- Cover and control panel of a fire monitor's electronics box; outdoors, sprayed, kicked. 300 a year.
- Datum: centre of its foot, x forward, z up. The user stands behind.
- Foot: fits a welded-in frame of 156.96 × 180.96. Floor plate underside at z 2.
- Contents: up to z 83, from 68 behind centre forward; the panel's parts need 21 below its face.
- Panel, from its centre: 16 mm buttons at (−54; ±14, ±42, ±70), (−15, −70), (14, −70); lamp window 20 × 84 at (−19, 0); 6.35 aerial socket at (54, −70).
- Front wall (y, z): 16 mm sockets (32, 52), (4, 52), (−69, 29); 12 mm fuse holder (4, 27).
- Right wall: switch 22 × 30 at x 38, z 78.
- Rear wall: two M2.5 screws at y ±62, z 4.4.

A moulded cover would need a costly tool for 300 a year. I fold this one from a single laser-cut blank, so every opening comes free with the outline. The four walls fold down from the panel, and the corner seams are welded. The bends stop short of each other, which alone would leave a hole about 3 mm wide at each of the four upper corners and let spray in above the electronics. So the welder fills each corner with rod and runs the seam down from there. Stainless 304 at 1.52 takes kicks and needs no paint.

The panel slopes: 105 high behind and 120 in front, which tips it 5.4° toward the user. The low end is set by the contents. At 68 behind the centre the face is 106 high, and 83 plus 21 needs 104.

Outside, the foot measures 160 by 184, so the frame fits inside the sheet. The walls run 2 mm past the floor's underside, and water drips off below the joint.

Holes are 0.3 over the size of buttons, sockets and fuse holder. The blank is tumbled after folding, as hands meet its edges.

The part in build123d (millimetres):

```python
"""Hood. One blank with four walls folded down; the corner seams are TIG welded, and the upper corners filled with rod.
The origin is the centre of the panel's outer face, z square to it: the centre of the hood's foot, the brief's datum, lies at (-10.5, 0, -112).
BOX_X, BOX_Z and the places of sockets, fuse and switch are in the whole monitor's coordinates, where that datum is (-249, 0, 160)."""

from collections import namedtuple
from math import atan, atan2, cos, degrees, radians, tan
from build123d import *

X, Y, Z = Vector(1, 0, 0), Vector(0, 1, 0), Vector(0, 0, 1)
SIDES = (-1, 1)
COARSE = {2.5: 0.45, 3: 0.5, 4: 0.7, 5: 0.8, 6: 1, 8: 1.25, 10: 1.5, 12: 1.75}
CLEAR = {2.5: 3.1, 3: 3.4, 4: 4.5, 5: 5.5, 6: 6.6, 8: 9, 10: 11}
Holes = namedtuple("Holes", "at way d depth pitch drilled sink fit")


def tapped(at, way, d, depth, pitch=None, drilled=None):
    """Tapped holes; the core is drilled two pitches deeper than the thread unless drilled says otherwise."""
    pitch = pitch or COARSE[d]
    return Holes([Vector(p) for p in at], Vector(way), d, depth, pitch, drilled or depth + 2 * pitch, 0, "")


def point(frame, *p):
    return (frame * Pos(*p)).position


def heading(frame, v):
    return point(frame, v) - frame.position


BOX_Z, FLOOR_Z = 160, 162
BOX_X, BOX_L, BOX_W, BOX_LOW, BOX_HIGH, HOOD_T, HOOD_BEND_R, HOOD_GAP = -249, 160, 184, 105, 120, 1.52, 1.6, 0.2
RAKE = degrees(atan((BOX_HIGH - BOX_LOW) / BOX_L))
BOX_FRONT = BOX_X + BOX_L / 2
FLOOR_T = 4.76
INSIDE_L, INSIDE_W = BOX_L - 2 * HOOD_T, BOX_W - 2 * HOOD_T
BUTTON_D = 16
BUTTON_PITCH = 28
BUTTONS = [(-54, BUTTON_PITCH * (2.5 - k)) for k in range(6)] + [(x, -2.5 * BUTTON_PITCH) for x in (-15, 14)]
WINDOW_X = -19
WINDOW_L = 84
WINDOW_W = 20
AERIAL = (54, -2.5 * BUTTON_PITCH)
SWITCH_AT, SWITCH_HOLE = (-211, 238), (22, 30)  # KCD4 rocker
SOCKETS, FUSE_AT = [(32, 212), (4, 212), (-69, 189)], (4, 187)  # GX16: pan, tilt and nozzle, charger
REAR_SCREW_Y = 62
FLOOR_REAR = tapped([(-INSIDE_L / 2, s * REAR_SCREW_Y, FLOOR_T / 2) for s in SIDES], X, 2.5, 7.5)
FLOOR = Pos(BOX_X, 0, FLOOR_Z)
PANEL = Pos(BOX_X, 0, BOX_Z + (BOX_LOW + BOX_HIGH) / 2) * Rot(0, -RAKE, 0)
WALL_SOCKETS = [Plane((BOX_FRONT, *p), x_dir=Y, z_dir=X).location for p in SOCKETS]
WALL_FUSE = Plane((BOX_FRONT, *FUSE_AT), x_dir=Y, z_dir=X).location
WALL_SWITCH = Plane((SWITCH_AT[0], -BOX_W / 2, SWITCH_AT[1]), x_dir=X, z_dir=-Y).location


def outline(*corners, plane=Plane.XY):
    """A face through corners (u, v); (u, v, c) is chamfered, (u, v, 0, r) rounded."""
    with BuildSketch() as sketch:
        with BuildLine():
            Polyline(list(dict.fromkeys(c[:2] for c in corners)), close=True)
        make_face()
        for u, v, *edge in corners:
            if edge:
                corner = sketch.vertices().sort_by_distance((u, v, 0))[0]
                chamfer(corner, edge[0]) if edge[0] else fillet(corner, edge[1])
    face = sketch.face()
    return plane * (face if face.normal_at().Z > 0 else -face)


Wall = namedtuple("Wall", "hinge length angle plane face")


def hood_top():
    """The flat of the panel between its four bends: rear edge, front edge, half width."""
    outer, half = HOOD_BEND_R + HOOD_T, BOX_L / 2 / cos(radians(RAKE))
    return outer * tan(radians(45 - RAKE / 2)) - half, half - outer * tan(radians(45 + RAKE / 2)), BOX_W / 2 - outer


def hood_panel():
    rear, front, half = hood_top()
    with BuildSketch() as sketch:
        Polygon((rear, -half), (front, -half), (front, half), (rear, half), align=None)
        with Locations(*BUTTONS):
            Circle(BUTTON_D / 2 + 0.15, mode=Mode.SUBTRACT)
        with Locations((WINDOW_X, 0)):
            RectangleRounded(WINDOW_W, WINDOW_L, 1, mode=Mode.SUBTRACT)
        with Locations(AERIAL):
            Circle(3.3, mode=Mode.SUBTRACT)
    return sketch.face()


def hood_walls():
    """Each wall: the frame where its bend starts (x along it, y outward), and its outer face with the cut-outs, in its own plane."""
    rear, front, half = hood_top()
    outer, to_panel, walls = HOOD_BEND_R + HOOD_T, PANEL.inverse(), []
    for start, out, angle in (((rear, 0), -X, 90 - RAKE), ((front, 0), X, 90 + RAKE), *[(((rear + front) / 2, s * half), s * Y, 90) for s in SIDES]):
        hinge = Plane(start, x_dir=out.cross(Z), z_dir=Z).location
        plane = hinge * Pos(0, 0, -outer) * Rot(-angle, 0, 0) * Pos(0, 0, outer)
        own = plane.inverse() * to_panel
        length = 2 * half if out.X else front - rear
        reach = INSIDE_W / 2 - HOOD_GAP
        feet = [(BOX_X + out.X * BOX_L / 2, s * reach) if out.X else (BOX_X + s * BOX_L / 2, out.Y * BOX_W / 2) for s in SIDES]
        feet, up = sorted((point(own, *p, BOX_Z) for p in feet), key=lambda p: p.X), heading(own, Z)
        necks = [p - up * ((p.Y - 0.5) / up.Y) for p in feet]
        with BuildSketch() as sketch:
            Polygon((-length / 2, 0), (length / 2, 0), *[(p.X, p.Y) for p in (necks[1], feet[1], feet[0], necks[0])], align=None)
            if out.X > 0:
                for frame, d in [(frame, 16) for frame in WALL_SOCKETS] + [(WALL_FUSE, 12)]:
                    with Locations(tuple(point(own, frame.position))[:2]):
                        Circle(d / 2 + 0.15, mode=Mode.SUBTRACT)
            if out.X < 0:
                with Locations(*[tuple(point(own * FLOOR, p))[:2] for p in FLOOR_REAR.at]):
                    Circle(CLEAR[2.5] / 2, mode=Mode.SUBTRACT)
            if out.Y < 0:
                with Locations(tuple(point(own, WALL_SWITCH.position))[:2]):
                    Rectangle(*SWITCH_HOLE, rotation=degrees(atan2(up.Y, up.X)) + 90, mode=Mode.SUBTRACT)
        walls.append(Wall(hinge, length, angle, plane, sketch.face()))
    return walls


panel, walls = hood_panel(), hood_walls()
with BuildPart() as part:
    extrude(panel, HOOD_T, dir=-Z)
    for wall in walls:
        edge = outline(*[(s * wall.length / 2, z) for s, z in ((-1, 0), (1, 0), (1, -HOOD_T), (-1, -HOOD_T))], plane=Plane.XZ)
        revolve(wall.hinge * edge, Axis(point(wall.hinge, 0, 0, -HOOD_BEND_R - HOOD_T), heading(wall.hinge, -X)), wall.angle)
        extrude(wall.plane * wall.face, HOOD_T, dir=heading(wall.plane, -Z))
    # the weld that fills each upper corner between the bends, a shade below their skin; turned, so that the balls' poles miss the sheet's edges
    rear, front, half = hood_top()
    outer = HOOD_BEND_R + HOOD_T
    with Locations(*[(x, s * half, -outer) for x in (rear, front) for s in SIDES]):
        Sphere(outer - 0.1, rotation=(30, 30, 0))

result = part.part
```
